Inside each piston unit of a high-pressure pump, a ring is needed between a return spring and a seal holder. It has three jobs: seat the spring, keep a wash seal in its recess, and guide the piston.

Take the seal holder's flat end face as datum. The seal sits in a 7.2 mm recess in the middle of that face. The ring lies against the face, in a housing bore of 18 mm. The spring is 17.4 mm outside, of 1.8 mm wire, and presses with 48 to 97 N; it may start 2 to 4 mm from the datum. The ceramic piston is 3.2 mm in diameter and slides 12 mm through the ring at every stroke.

Water and isopropanol reach it at low pressure. Two per pump, 4,000 a year.

The piston is lapped ceramic and must not rub on metal, so the ring is PEEK, which also stands water and isopropanol. It is a plain disc turned from rod, with no way to fit it wrongly.

The outside is 17.94 mm, which leaves 0.06 mm in the housing bore and centres the ring. The hole is 3.3 mm: 0.1 mm of play guides the piston without gripping it, and the 7.2 mm seal cannot pass.

I make it 3 mm thick, in the middle of the space allowed. The seal holder backs it over most of its face, so the spring only squeezes it. At 97 N over the spring's end, that is about 1 MPa.

CAD program (FreeCAD, mm):

```python
"""Support ring."""

import FreeCAD as App
import Part
from FreeCAD import Vector

RING_H = 3
SPRING_BORE = 18

# seats the spring, backs the wash seal and guides the piston
ring = Part.makeCylinder((SPRING_BORE - 0.06) / 2, RING_H)
drill = Part.makeCylinder(3.3 / 2, RING_H + 2, Vector(0, 0, -1))

result = ring.cut(drill)
Part.show(result)
```
